In an emptying stand, dust arrives through an elbow and goes into a throw-away bag. This part joins the two. The datum is the centre of the elbow's mouth: y into the bag, z up.

- Elbow: opening 47.8 × 19.8 mm at y 0, narrowing inward by 0.6° a side. The air passage is 44 × 16 mm.
- Bag collar: stiff, 64 wide, 60 high, 2 thick, centred at z −6. The user slides it in from above, without tools.
- A foam frame, 54 × 26 mm outside and 3 thick, seals the collar and wants 1 mm of squeeze.
- A microswitch (two 2 mm holes 6.5 apart, case 5.8 thick) must feel the collar's foot from 6.1 mm below it.
- The bag bulges forward on both sides, 74.6 mm apart.
- The fan draws 15 kPa round the bag.
- 30,000 a year.

Suction outside the bag pulls the collar off its seal: 15 kPa over 54 × 26 mm is 21 N. So the collar needs holding along both sides, while staying free to slide upward.

Two rails do this. Their lips reach 3.5 mm over the collar and stand 4 mm off the plate: 2 mm for squeezed foam and 2 mm for the collar. Each lip is 48 mm long and 2 mm thick. Half the load at its edge bends it with 10.5 × 3.8 / 32 = 1.2 MPa, so plain ABS will do.

Lips normally call for slides in the mould. Here the plate has a window behind each one, through which the core forms its back.

Ledges under the rails stop the collar at its right height, with a gap between them for the switch's lever. The switch sits on two pegs that are melted over. A 7 mm spigot is glued into the elbow.

The part in build123d (millimetres):

```python
"""Bag holder. The bag's collar slides down between two rails, whose lips hold it on the seal, and presses the bag switch. The centre of the elbow's mouth, the brief's datum, lies at (0, -24, 362)."""

import math
from build123d import *

DRAFT = 0.6
SEAT_DRAFT = 0.52
WALL = 2
SHUT_LEAN = 4
ADD = Mode.ADD
CUT = Mode.SUBTRACT
TOOL = Mode.PRIVATE
FRONT = Plane.XZ
BACK = Plane((0, 0, 0), x_dir=(-1, 0, 0), z_dir=(0, 1, 0))


def pairs(*places):
    return [(side * x, y) for x, y in places for side in (1, -1)]


def radial(bearing):
    """An upright sketch plane whose features run outward at that bearing."""
    return FRONT.rotated((0, 0, bearing))


def face_of(edges):
    face = Face(Wire(edges))
    return face if face.normal_at().Z > 0 else -face


def figure(*corners):
    """A closed sketch through corners (x, y) or (x, y, fillet radius)."""
    if sum(a[0] * b[1] - a[1] * b[0] for a, b in zip(corners, corners[1:] + corners[:1])) < 0:
        corners = corners[::-1]
    points, runs = [Vector(c[0], c[1]) for c in corners], []
    for k, (point, corner) in enumerate(zip(points, corners)):
        back, on = (points[k - 1] - point).normalized(), (points[(k + 1) % len(points)] - point).normalized()
        radius, half = (*corner, 0)[2], math.radians(back.get_angle(on)) / 2
        reach, rise = radius / math.tan(half), radius / math.sin(half) - radius
        runs.append([point + back * reach, point + (back + on).normalized() * rise, point + on * reach] if radius else [point])
    edges = []
    for run, following in zip(runs, runs[1:] + runs[:1]):
        edges += [Edge.make_three_point_arc(*run)] if len(run) > 1 else []
        edges += [Edge.make_line(run[-1], following[0])] if (run[-1] - following[0]).length > 1e-6 else []
    return face_of(edges)


def oblong(x0, x1, y0, y1, radius=0):
    return figure((x0, y0, radius), (x1, y0, radius), (x1, y1, radius), (x0, y1, radius))


def panel(centre, width, height, radius=0):
    return oblong(centre[0] - width / 2, centre[0] + width / 2, centre[1] - height / 2, centre[1] + height / 2, radius)


def feature(solids, mode, on):
    placed = [solid.moved(on.location) for solid in solids]
    if mode != TOOL:
        add(placed, mode=mode)
    return placed[0] if len(placed) == 1 else placed


def pad(sketches, start, end, draft=DRAFT, mode=ADD, on=Plane.XY):
    """Extrudes sketches from start to end; they narrow toward the end by the draft."""
    solids = []
    for sketch in sketches if isinstance(sketches, list) else [sketches]:
        solid = extrude(sketch, abs(end - start), dir=(0, 0, 1), taper=draft, mode=TOOL).solid()
        solids.append((solid if end > start else solid.mirror(Plane.XY)).moved(Pos(Z=start)))
    return feature(solids, mode, on)


def turn(profile, places=((0, 0),), arc=(90, 450), mode=ADD, on=Plane.XY):
    """Revolves a profile of corners (radius, z) about each place, between two bearings."""
    solid = revolve(figure(*profile).moved(radial(arc[0] - 90).location), Axis.Z, arc[1] - arc[0], mode=TOOL).solid()
    return feature([solid.moved(Pos(*place)) for place in places], mode, on)


def pegs(places, start, end, d, draft=DRAFT, mode=ADD, on=Plane.XY):
    """Round posts, d across at their end and wider toward their start by the draft."""
    return turn([(0, start), (d / 2 + abs(end - start) * math.tan(math.radians(draft)), start), (d / 2, end), (0, end)], places, mode=mode, on=on)


SWITCH_PINS = 3.25
SWITCH_T = 5.8
PORT = (44, 16)
LIMIT_PRESSED = 6.1
RISER_Y = -50
HOLDER_Z = 362
ELBOW_MOUTH = 26
COLLAR = (64, 60, 2)
COLLAR_Z = HOLDER_Z - 6
BAG_SEAL_GAP = 2


def switch_pegs(places, root, way, on=Plane.XY):
    """Their ends are melted over once the switch is on."""
    pegs(places, root, root + way * (SWITCH_T + 1.2), 1.96, SEAT_DRAFT, on=on)


ELBOW_FIT = -0.08  # a side: the elbow's opening, against the air passage grown by one wall
HOLDER_FRONT = RISER_Y + ELBOW_MOUTH
HOLDER_BACK, COLLAR_FOOT = HOLDER_FRONT + WALL, COLLAR_Z - COLLAR[1] / 2
COLLAR_Y, RAIL_X, BAG_SWITCH_Z = HOLDER_BACK + BAG_SEAL_GAP, COLLAR[0] / 2 + 0.3, COLLAR_FOOT - LIMIT_PRESSED


def port_outline(grow):
    return panel((0, HOLDER_Z), PORT[0] + 2 * grow, PORT[1] + 2 * grow, 4 + grow)


def holder_windows():
    """The mould reaches through them, behind the lips."""
    span = HOLDER_FRONT - 1, COLLAR_Y + COLLAR[2]
    leaning = pad([oblong(side * (RAIL_X - 4.4), side * (RAIL_X + 2), COLLAR_Z - 24.6, COLLAR_Z + 24.6) for side in (1, -1)], *span, SHUT_LEAN, TOOL, BACK)
    return [window & pad(panel((0, COLLAR_Z), 2 * RAIL_X + 0.3, 60), *span, mode=TOOL, on=BACK) for window in leaning]


lip, top = COLLAR_Y + COLLAR[2], COLLAR_Z + COLLAR[1] / 2
with BuildPart() as holder:
    pad(oblong(-RAIL_X - 3.5, RAIL_X + 3.5, BAG_SWITCH_Z - 4, top, 2), HOLDER_FRONT, HOLDER_BACK, 0, on=BACK)
    pad(port_outline(WALL + ELBOW_FIT - 0.05), HOLDER_FRONT, HOLDER_FRONT - 7, on=BACK)
    for side in (1, -1):
        pad(oblong(side * RAIL_X, side * (RAIL_X + 2.4), COLLAR_FOOT - WALL, top - 2), HOLDER_BACK, lip + WALL, on=BACK)
        pad(oblong(side * (RAIL_X - 3.8), side * (RAIL_X + 1), COLLAR_Z - 24, COLLAR_Z + 24), lip, lip + WALL, 0, on=BACK)
        pad(oblong(side * 14, side * (RAIL_X + 1), COLLAR_FOOT - WALL + 0.1, COLLAR_FOOT + 0.03), HOLDER_BACK, lip + 1, on=BACK)
    add(holder_windows(), mode=CUT)
    pad(port_outline(0), HOLDER_BACK + 0.1, HOLDER_FRONT - 8, mode=CUT, on=BACK)
    switch_pegs(pairs((SWITCH_PINS, BAG_SWITCH_Z)), HOLDER_BACK, 1, BACK)

result = holder.part
```
